Design the rod that lifts and lowers the blade of a knife gate valve. It moves 90 mm without turning. Heights are from the blade's top edge, valve shut.

- Blade: 5.8 mm thick, with 6.4 mm holes for M6 socket screws 6.5 and 20.5 mm below the edge.
- A bronze nut turns at a fixed height. Its lower face is 151 mm up, 40 mm across, with 36 mm of left-hand Tr20x4 thread cut out to 20.5 mm diameter. Travel must end on that face.
- Gland nuts reach to 29 mm below the edge.
- It pushes 3.2 kN in use and up to 9 kN when forced shut; it pulls 2 kN.
- It stays outside the fluid, but is hosed.
- 1,500 a year.

Because the fluid never reaches it, free-cutting 303 will do. It is turned from 22 mm bright bar, so the shank needs no turning.

The lower end is slotted 6 mm wide and 27.5 mm deep to straddle the blade. The slot's floor sits on the blade's edge and takes the push, which leaves only the pull to the two screws. Flats 19 mm apart seat their heads and nuts.

The 22 mm shank ends 61 mm above the blade's edge, so it meets the nut after exactly 90 mm. It is wider than the nut's 20.5 mm thread, so it lands on solid bronze as well as on thread crests.

A 6 mm relief, 15.3 mm in diameter, lets the threading tool run out. This is the weakest section that the push passes through: 9 kN / 184 mm² = 49 MPa. The rod is 216 mm long, which fills nearly all of the nut's thread even when shut.

CAD program (CadQuery, mm):

```python
"""Stem. z runs up from its lower end, 27.5 mm below the blade's top edge.

GATE_TOP, SCREW_X, STEM_X, BRIDGE_X and NUT_X are heights above the pipe's axis, valve shut.
"""

from math import radians, tan
import cadquery as cq

GATE_TOP = 192
GATE_T = 5.8  # 6 mm plate, ground on both sides
SCREW_X, SCREW_HOLE = (171.5, 185.5), 6.4
STEM_D, LEAD, FLANK, ROOT_W = 20, 4, 15, 1.4
STEM_ROOT_D = 15.5
SHANK_D = 22
STROKE = 90
STEM_X, STEM_RELIEF = 164.5, 6
STEM_L, STEM_CHAMFER = 216, 2.5
FORK_PLAY, SCREW_SEAT, SPOT_D = 0.2, 9.5, 11.8
BRIDGE_X = 348
COLLAR_T = 5
NUT_X = BRIDGE_X - COLLAR_T
SHANK_L = NUT_X - STROKE - STEM_X
FORK_L = GATE_TOP - STEM_X
STEM_PHASE = SHANK_L + STEM_RELIEF / 2  # where the stem's groove crosses its own +x


def turned(*points):
    """A solid of revolution about z, from its section as (diameter, z)."""
    section = cq.Workplane("XZ").polyline([(d / 2, z) for d, z in points]).close()
    return section.revolve(360, (0, 0, 0), (0, 1, 0))


def groove_turns(root_d, open_d, phase, count):
    """The left-hand trapezoidal groove, as one solid for each turn."""
    mouth = ROOT_W / 2 + abs(open_d - root_d) / 2 * tan(radians(FLANK))
    helix = cq.Wire.makeHelix(LEAD, LEAD, root_d / 2, lefthand=True)
    one = (
        cq.Workplane("XZ")
        .polyline([(root_d / 2, -ROOT_W / 2), (open_d / 2, -mouth), (open_d / 2, mouth), (root_d / 2, ROOT_W / 2)])
        .close()
        .sweep(cq.Workplane(obj=helix), isFrenet=True)
        .val()
    )
    return [one.moved(cq.Location((0, 0, phase + k * LEAD))) for k in range(count)]


thread_z = SHANK_L + STEM_RELIEF
stem = turned((0, 0), (SHANK_D - 2, 0), (SHANK_D, 1), (SHANK_D, SHANK_L), (STEM_ROOT_D - 0.2, SHANK_L), (STEM_ROOT_D - 0.2, thread_z),
              (STEM_D, thread_z), (STEM_D, STEM_L - STEM_CHAMFER), (STEM_D - 2 * STEM_CHAMFER, STEM_L), (0, STEM_L))
for turn in groove_turns(STEM_ROOT_D, STEM_D + 0.4, STEM_PHASE, int((STEM_L - STEM_PHASE) / LEAD) + 2):
    stem = stem.cut(turn)
stem = stem.cut(cq.Workplane("XY").box(GATE_T + FORK_PLAY, 2 * STEM_D, FORK_L, centered=(True, True, False)))

screws = [(0, x - STEM_X) for x in SCREW_X]
holes = cq.Workplane("YZ").pushPoints(screws).circle(SCREW_HOLE / 2).extrude(STEM_D, both=True)
spots = cq.Workplane("YZ").workplane(offset=SCREW_SEAT).pushPoints(screws).circle(SPOT_D / 2).extrude(STEM_D)
stem = stem.cut(spots).cut(spots.mirror("YZ")).cut(holes)

result = stem
```
